If the shoulder of our robot arm runs away, a steel block on the fixed side travels round a groove in the arm's hub until something soft stops it. Design that soft piece; there is one for each direction, 600 a year.

Datum: the shoulder axis and the groove's floor. The groove's walls are at 74 and 96.5 mm radius, with 8.5 mm corner radii at its ends. The inner wall is only 11 mm high; from 16 mm above the floor upward, the reducer's fixed case stands there, at 75 mm radius. Each end is a flat radial lug face that backs the pad. Up to 23° of arc is free in front of it. The block spans 75.5 to 89.3 mm radius and runs 2 mm off the floor. Screw heads pass 36 mm above the floor, and everything must stay below them.

A full-speed blow brings 165 J, and the motor can then push with 1,500 N m. The room is closed and may be greasy.

The pad has to swallow 165 J in a small space and then hold about 18 kN, so I want as much tough material as the groove takes. I use polyurethane of 95 Shore A, milled from plate; 600 a year don't repay a mould.

It is a ring segment from 76.5 to 96 mm radius, 21° long and 32 mm high: about 18 cm³, or 9 J for each cubic centimetre. The radial gaps, 2.5 mm to the inner wall, 1.5 to the reducer's case above it and 0.5 outside, leave it some room to bulge. The motor's push is about 47 MPa on the 12.8 by 30 mm that the block touches. That is hard on the material. The motor also pushes while the pad gives, which adds 18 J for each millimetre: 10 mm of squash would double the blow, to about 19 J for each cubic centimetre. So a blow has to be tested, with the motor's full push behind it.

The corners at the lug end have 8 mm radii to clear the groove's. One M4 screw passes through 7 mm from the lug, where the pad moves least; its low head stays under the passing screws. Both faces are flat, so the same pad turned over serves the other direction.

The part in CadQuery (millimetres):

```python
"""J2 stop pad."""

import math
import cadquery as cq

CLEARANCE = {3: 3.4, 4: 4.5, 5: 5.5, 6: 6.6, 8: 9, 10: 11, 12: 13.5}
PAD_CORNER = 8


def polar(r, angle, x=0, y=0):
    return (x + r * math.cos(math.radians(angle)), y + r * math.sin(math.radians(angle)))


body = (150, 54)  # diameter, end
dust_seal = (180, 200, 15)
pad_angle, pad_height = 21, 32
PAD_SCREW_IN = 7

inner = body[0] / 2 + 1.5
outer = dust_seal[1] / 2 - 4

# Its lug lies at angle 0.
pad = (
    cq.Workplane("XY")
    .moveTo(*polar(inner, 0))
    .lineTo(*polar(outer, 0))
    .threePointArc(polar(outer, pad_angle / 2), polar(outer, pad_angle))
    .lineTo(*polar(inner, pad_angle))
    .threePointArc(polar(inner, pad_angle / 2), polar(inner, 0))
    .close()
    .extrude(pad_height)
)
pad = pad.edges("|Z").filter(lambda e: e.Center().y > 1).fillet(1.5)
pad = pad.edges("|Z").edges("<Y").fillet(PAD_CORNER)

# Close to the lug, where the pad gives least.
r = (body[0] + dust_seal[1]) / 4 + 0.5
pad = (
    pad.faces(">Z")
    .workplane(origin=(0, 0, 0))
    .pushPoints([polar(r, math.degrees(PAD_SCREW_IN / r))])
    .hole(CLEARANCE[4])
)

result = pad
```
